The nose of a survey drone's right wing is one long strip that joins the upper and lower skins and takes the knocks. Distances are from the aircraft's middle plane. The strip runs from 137 mm, where the chord is 367 mm, to 1,435 mm, where it is 198 mm. Over that length the nose line sweeps back 145 mm and rises 5 mm. The skins are 0.8 mm thick. The upper one begins 1.4% of the chord behind the nose, the lower one 1.7%. At 3.5% their inner faces lie 4.0% above and 2.4% below the chord line. Ribs begin at 3.6%. Carbon strips further back fix the wing's length, and the aircraft may go from 20 to 55 °C in a parked car. Air speed is about 21 m/s; 150 are needed a year.

Length and heat choose the material. Over 1,298 mm and 35 K, a plastic such as ASA would grow about 4 mm beside carbon that hardly grows, and would load the bonds or bow the wing. Spruce grows very little along its grain, is light, and takes a knock. It is sawn and routed as one straight tapered strip.

The back is flat and lies 3.5% of the chord behind the nose, just ahead of the ribs. There the strip is about 24 mm high at the root and 13 mm at the outer end.

Each side has a seat sunk 0.89 mm below the finished surface. That is the 0.8 mm skin and its share of the bond line, so the skin finishes flush with the bare nose. The upper skin overlaps its seat by 7.7 mm at the root and 4.2 mm at the outer end. A narrow gap ahead of each skin's edge takes filler. At the root it is about 0.8 mm wide down at the upper seat and 0.6 mm at the lower, and opens to about 1.7 mm at the upper surface and 2.4 mm at the lower, because the step in the wood runs parallel to the chord.

The model, in CadQuery:

```python
"""Right leading edge.

The origin is on its flat back at the root end, 137.3 mm from the aircraft's middle plane; -x runs outboard along the strip, y up, z forward.
"""

import math
import cadquery as cq

WING_WALL = 0.8
SEAM = 0.18  # between two halves of a shell
BOND = 0.1  # between a shell and what is bonded into it
PLY = 3
WING_FLUSH = WING_WALL + SEAM / 2
WING_BACK = ((0, 0), (0, 0.06), (0.2, 0.115), (0.5, 0.1), (0.72, 0.056))
WING_BELLY = ((0, 0), (0, -0.02), (0.04, -0.0336), (0.1, -0.0315), (0.2, -0.028))
WING_FOIL = (WING_BACK, WING_BELLY, 2, WING_WALL)
ROOT_X, WING_END_X = 134, 1435
WING = [(ROOT_X, 933, 294, 367), (WING_END_X, 909, 305, 198)]
ROOT_GAP = 0.2
SKIN_X = ROOT_X + ROOT_GAP + PLY + BOND
SKINS_FROM, NOSE_STRIP, NOSE_GAP = (0.014, 0.017), 0.035, 0.0015  # shares of the chord: where the upper and lower skin start on the spruce leading edge, its back, and the filler ahead of them


def sin(angle):
    return math.sin(math.radians(angle))


def cos(angle):
    return math.cos(math.radians(angle))


def spread(a, b, count):
    return [a + (b - a) * k / (count - 1) for k in range(count)]


def through(rows, s):
    """The row at station s, on curves that pass through the given rows and never overshoot them."""
    k = min(max(sum(r[0] <= s for r in rows) - 1, 0), len(rows) - 2)
    rate = lambda i: [(v - u) / (rows[i + 1][0] - rows[i][0]) for u, v in zip(rows[i][1:], rows[i + 1][1:])]
    slope = lambda i: [2 * p * q / (p + q) if p * q > 0 else 0 for p, q in zip(rate(max(i - 1, 0)), rate(min(i, len(rows) - 2)))]
    h = rows[k + 1][0] - rows[k][0]
    t = (s - rows[k][0]) / h
    if not 0 <= t <= 1:
        return [a + t * h * p for a, p in zip(rows[k][1:], rate(k))]
    return [(1 + 2 * t) * (1 - t) ** 2 * a + t * (1 - t) ** 2 * h * p + t * t * (3 - 2 * t) * b + t * t * (t - 1) * h * q
            for a, b, p, q in zip(rows[k][1:], rows[k + 1][1:], slope(k), slope(k + 1))]


def curve(points):
    return cq.Edge.makeSpline(points, parameters=list(range(len(points))))


def loop(*runs):
    """A closed wire through runs of points: a curve for each run, and straight lines between the runs."""
    edges = []
    for run, following in zip(runs, runs[1:] + runs[:1]):
        edges += [curve(run), cq.Edge.makeLine(run[-1], following[0])]
    return cq.Wire.assembleEdges(edges)


def bezier(points, t):
    while len(points) > 1:
        points = [(a + (c - a) * t, b + (d - b) * t) for (a, b), (c, d) in zip(points, points[1:])]
    return points[0]


def foil_point(control, chord, grow, t):
    """On the curved part of one side of an aerofoil, grown outward: aft of the trailing edge, and up."""
    (u, h), (u0, h0), (u1, h1) = bezier(control, t), bezier(control[:-1], t), bezier(control[1:], t)
    out = grow * math.copysign(1, control[1][1]) / math.hypot(u1 - u0, h1 - h0)
    return ((u - 1) * chord - out * (h1 - h0), h * chord + out * (u1 - u0))


def foil_share(control, share):
    """How far along its curve a side is at that share of the chord."""
    return through([(bezier(control, t)[0], t) for t in spread(0, 1, 81)], share)[0]


def on_station(station, foil, point):
    (x, y, z, _), (d, h) = station, point
    return cq.Vector(x, y + d * cos(foil[2]) + h * sin(foil[2]), z + h * cos(foil[2]) - d * sin(foil[2]))


def wing_at(x):
    return (x, *through(WING, x))


SKIN_STATIONS = [wing_at(SKIN_X), wing_at(WING_END_X)]


def strip_runs(station):
    """The leading edge's section: the lower skin's seat, the bare nose, and the upper skin's seat."""
    seats, noses, chord = [], [], station[3]
    for control, start in zip(WING_FOIL[:2], SKINS_FROM):
        seat = [foil_point(control, chord, 0, t) for t in spread(foil_share(control, start - NOSE_GAP), foil_share(control, NOSE_STRIP + 0.004), 6)]
        end = through([(abs(foil_point(control, chord, WING_FLUSH, t)[1]), t) for t in spread(0, 0.4, 41)], abs(seat[0][1]))[0]
        seats.append(seat)
        noses.append([foil_point(control, chord, WING_FLUSH, t) for t in spread(0, end, 7)])
    return [[on_station(station, WING_FOIL, p) for p in line] for line in (seats[1][::-1], noses[1][:0:-1] + noses[0], seats[0])]


STRIP_ENDS = [cq.Vector(x, y - (1 - NOSE_STRIP) * chord, z + chord * sin(WING_FOIL[2])) for x, y, z, chord in SKIN_STATIONS]
STRIP_RUN = cq.Vector(*(STRIP_ENDS[1] - STRIP_ENDS[0]).toTuple()[:2], 0)
STRIP = cq.Plane(STRIP_ENDS[0], STRIP_RUN, STRIP_RUN.cross(cq.Vector(0, 0, 1)))  # its back: x along the span, y up, z forward


def make_left_leading_edge():
    sections = [loop(*([STRIP.toLocalCoords(p) for p in line] for line in strip_runs(station))) for station in SKIN_STATIONS]
    ahead = cq.Workplane("XY").box(3000, 200, 100, centered=(True, True, False))
    return cq.Workplane(obj=cq.Solid.makeLoft(sections)).intersect(ahead)


piece = make_left_leading_edge()

result = piece.mirror("YZ")
```
